Inside a robot's wrist, this shaft takes the twist drive from a splined sleeve to a bevel gear. It runs within a hollow pinion of 17 bore. Distances in mm are measured backward from the wrist centre.

- Bevel gear: 12 bore, back face at 31.5, key 4 x 4 x 12 centred at 24.5. It pushes backward on a shim and a thrust bearing, 15 bore, which end at 37.75.
- Needle bearings for 15 mm, 12 long, begin at 38.25 and 230.5. A seal follows at 242.5 to 245.5.
- The pinion ends at 246. Against that end a 1.5 mm washer and a shim of about 1 mm set an end float of 0.1; something on this part must hold them.
- Sleeve: involute spline 15 x 0.6 x 23, at 262 to 279, pushed on blind when the wrist is fitted.
- Peak torque 21 N m, 3,000 rpm, in oil. 150 per year.

The needles run straight on the shaft, so it is 42CrMo4 with hardened tracks, turned to 15.3 mm for most of its 262 mm. Once hardened, all of that length is ground to 15 h6: the needles and the seal run on it, and the rest must pass through the front needles when the shaft goes in.

At the front it steps down to 12 mm. The step, at 31.5, is what the bevel gear is pressed against, which fixes the gear's place before the mesh is shimmed.

The key is the hardest-worked detail. At 21 N m it pushes with 3.5 kN, and only 1.5 mm of its height stands in the gear over 8 mm of straight length: about 290 MPa at peak. The press fit has to share that load. In steady running the torque, and so the pressure, is far lower.

A circlip groove at 248.6 holds the washer and shim against the pinion's tail, so the whole shaft is retained before the wrist leaves the bench.

The rear end has the spline, with a 10 mm neck of 12.1 mm for the hob's run-out. Its tip has a 1.2 mm chamfer to find the sleeve unseen.

The part in CadQuery (millimetres):

```python
"""Wrist spindle. Its axis is z, which runs forward from the elbow: the wrist centre is at z = 1230, so a distance d behind it is at z = 1230 - d."""

import math
import cadquery as cq

FOREARM_LENGTH = 1230
MITRE_BACK = 31.5
SPLINE, SPLINE_PLAY, HOB_RUN = 0.6, 0.02, 10  # the wrist shafts' involute splines: module, play, and the neck that the hob runs out in
SNUG = 0.016
KEYS = {12: (4, 4, 12)}  # by shaft diameter: the key's width, height and length


def polar(r, angle):
    return r * math.cos(math.radians(angle)), r * math.sin(math.radians(angle))


def flank(module, teeth, backlash):
    """Radius and half angle of an involute tooth, from where the involute starts to the tip."""
    pitch, pressure = module * teeth / 2, math.radians(20)
    base = pitch * math.cos(pressure)
    rolls = [math.sqrt((r / base) ** 2 - 1) for r in (max(base * 1.0005, pitch - 1.25 * module), pitch + module)]
    half = (math.pi * module / 2 - backlash) / (2 * pitch) + math.tan(pressure) - pressure
    steps = [rolls[0] + (rolls[1] - rolls[0]) * k / 4 for k in range(5)]
    return [(base * math.hypot(1, t), math.degrees(half - t + math.atan(t))) for t in steps]


def hobbed(module, teeth, z0, z1, backlash):
    """The ring that a hob clears around the teeth, with a tooth on +x."""
    curve, root, step = flank(module, teeth, backlash), module * (teeth / 2 - 1.25), 360 / teeth
    foot = curve[0][1]
    ring = cq.Workplane("XY", origin=(0, 0, z0)).circle(module * (teeth / 2 + 2)).moveTo(*polar(root, -foot))
    for k in range(teeth):
        rise, fall = ([polar(r, k * step + hand * a) for r, a in curve] for hand in (-1, 1))
        ring = (
            ring.lineTo(*rise[0])
            .spline(rise[1:], includeCurrent=True)
            .lineTo(*fall[-1])
            .spline(fall[-2::-1], includeCurrent=True)
            .lineTo(*polar(root, k * step + foot))
            .lineTo(*polar(root, (k + 1) * step - foot))
        )
    return ring.close().extrude(z1 - z0)


PINION_SPLINE = (225, 246)
SPINDLE_SPLINE = (262, 279)
SHAFT = 15
TEETH = round(SHAFT / SPLINE) - 2
TIP = SHAFT / 2 - 0.05
NECK = SHAFT / 2 - 1.45
CIRCLIPS = {15: (14.3, 1)}  # DIN 471: groove, thickness

TAIL_WASHER = (15.1, 25, 1.5)
TAIL_SHIM, END_FLOAT = (15.1, 21, 1), 0.1  # once the mesh is set, this shim is picked from 0.3 to 1.7 for a float of 0.05 to 0.15
PINION_TAIL = PINION_SPLINE[1]
SPINDLE_END = FOREARM_LENGTH - 17
SPINDLE_TEETH = (FOREARM_LENGTH - SPINDLE_SPLINE[1], FOREARM_LENGTH - SPINDLE_SPLINE[0])
SPINDLE_STEP = FOREARM_LENGTH - MITRE_BACK
SPINDLE_CLIP = PINION_TAIL + END_FLOAT + TAIL_WASHER[2] + TAIL_SHIM[2]
MITRE_KEY = 24.5

start, end = SPINDLE_TEETH
clip_floor, clip_thickness = CIRCLIPS[SHAFT]
clip_z = FOREARM_LENGTH - SPINDLE_CLIP
seat_radius = 6 + SNUG / 2

profile = [
    (0, start),
    (TIP - 1.2, start),
    (TIP, start + 1.2),
    (TIP, end),
    (NECK, end),
    (NECK, end + HOB_RUN),
    (SHAFT / 2, end + HOB_RUN),
    (SHAFT / 2, clip_z - clip_thickness - 0.1),
    (clip_floor / 2, clip_z - clip_thickness - 0.1),
    (clip_floor / 2, clip_z),
    (SHAFT / 2, clip_z),
    (SHAFT / 2, SPINDLE_STEP),
    (seat_radius, SPINDLE_STEP),
    (seat_radius, SPINDLE_END - 0.5),
    (seat_radius - 0.5, SPINDLE_END),
    (0, SPINDLE_END),
]
spindle = cq.Workplane("XZ").polyline(profile).close().revolve(360, (0, 0, 0), (0, 1, 0))
spindle = spindle.cut(hobbed(SPLINE, TEETH, start - 1, end + 1, SPLINE_PLAY))

# The seat of a parallel key, on +x
key_width, _, key_length = KEYS[12]
key_floor = 12 / 2 - 2.5
keyseat = (
    cq.Workplane(cq.Plane(origin=(key_floor, 0, FOREARM_LENGTH - MITRE_KEY), xDir=(0, 0, 1), normal=(1, 0, 0)))
    .slot2D(key_length, key_width)
    .extrude(12 / 2 - key_floor + 0.5)
)

result = spindle.cut(keyseat)
```
